Inside a small gland an O-ring seals a sliding pin. When the pin moves down, it drags the ring with it. This part keeps the ring in place. Heights are from the gland's lower end.

- Gland: a 6.0 mm counterbore, open at the bottom, its floor 7.2 mm up. The entry is chamfered to 6.6 mm.
- O-ring: 3.8 x 1.25, against that floor; it needs 1.7 mm of height.
- Pin: 3.95 mm, sliding 2.7 mm. It is guided elsewhere and must not be touched or scored here.
- Clip on the pin: comes up to 0.3 mm below the gland's end.

The load is only the drag of the ring, a few newtons. It may see hot water at 110 °C if an inner seal leaks. It stays in for the life of the gland. 300,000 a year, so fitting it should need no depth gauge.

A plain sleeve does this, turned, drilled and parted from brass C360 bar in one chucking.

It is 5.5 mm long: the 7.2 mm counterbore less the 1.7 mm that the ring needs. It therefore ends flush with the gland, and a flat punch sets its depth without a gauge. Flush also keeps it off the clip.

The outside is 6.02 mm, 0.02 mm tight in the counterbore, which is enough against a few newtons of drag. A lead-in 0.4 mm long starts at 5.7 mm, so it enters straight. The 4.3 mm bore leaves 0.17 mm round the pin.

CAD program (CadQuery, mm):

```python
"""Gland bush."""

import cadquery as cq

TIGHT = 0.02
WASHER_BORE = 4.3
POCKET_D = 6
GLAND_BUSH_L = 5.5

GLAND_BUSH = [(POCKET_D - 0.3, GLAND_BUSH_L), (POCKET_D + TIGHT, GLAND_BUSH_L - 0.4), (POCKET_D + TIGHT, 0)]

bush = (
    cq.Workplane("XZ")
    .polyline([(d / 2, level) for d, level in [*GLAND_BUSH, (WASHER_BORE, 0), (WASHER_BORE, GLAND_BUSH_L)]])
    .close()
    .revolve(360, (0, 0, 0), (0, 1, 0))
)

result = bush
```
